Each crank shaft of a laboratory shaker runs in two 6203 bearings, one above the other, and this part lies between them.
- Shaft journal: 17.01 mm in diameter.
- Inner rings: 24.4 mm across their outside, with facing ends 10 mm apart.
- Outer rings: circlips in the housing stop them 10 mm apart and leave a 35 mm opening.
- Assembly: the shaft is pressed down through both inner rings while the lower one rests on an anvil. The pressing force must not pass through the balls.
- Motion: it turns with the shaft, at up to 500 rpm.
- Three go into each machine, so 1,200 are needed a year.

The pressing force has to go from one inner ring straight to the other, so the part is a plain ring, 10 mm long. If it were shorter, the inner rings could be pushed closer together than the outer ones, and the balls would be loaded sideways.

The outside is 21.5 mm. That is smaller than the inner rings' 24.4 mm, so it touches nothing but them. The 17.2 mm bore leaves about 0.1 mm all round the journal, and the shaft passes without a second press fit.

This leaves a wall of 2.15 mm and a section of 131 mm². Each kilonewton of pressing force makes 1000 / 131 = 7.6 MPa, which aluminium 6061-T6 bears easily. It is turned from tube, so little has to be bored out.

CAD program (build123d, mm):

```python
"""Bearing spacer. Lies between the inner rings, so that the shaft is pressed in with no force on the balls."""

from build123d import *

BORE = 17
RING = 12
BEARING_ZS = (59, 81)
SHOULDER_D = 22
SPACER = (BORE + 0.2, SHOULDER_D - 0.5, BEARING_ZS[1] - BEARING_ZS[0] - RING)


def outline(*corners):
    """A polygon; a third number at a corner is its radius."""
    with BuildSketch() as s:
        Polygon(*[c[:2] for c in corners], align=None)
        for x, y, radius in [c for c in corners if c[2:]]:
            fillet(s.vertices().sort_by_distance((x, y, 0))[0], radius)
    return s.sketch


def turned(*profile):
    """Revolves (radius, z) corners about Z."""
    revolve(Plane.XZ * outline(*profile), Axis.Z)


def ring(bore, d, height, z=0):
    with BuildPart() as p:
        turned((bore / 2, z), (d / 2, z), (d / 2, z + height), (bore / 2, z + height))
    return p.part


result = ring(*SPACER)
```
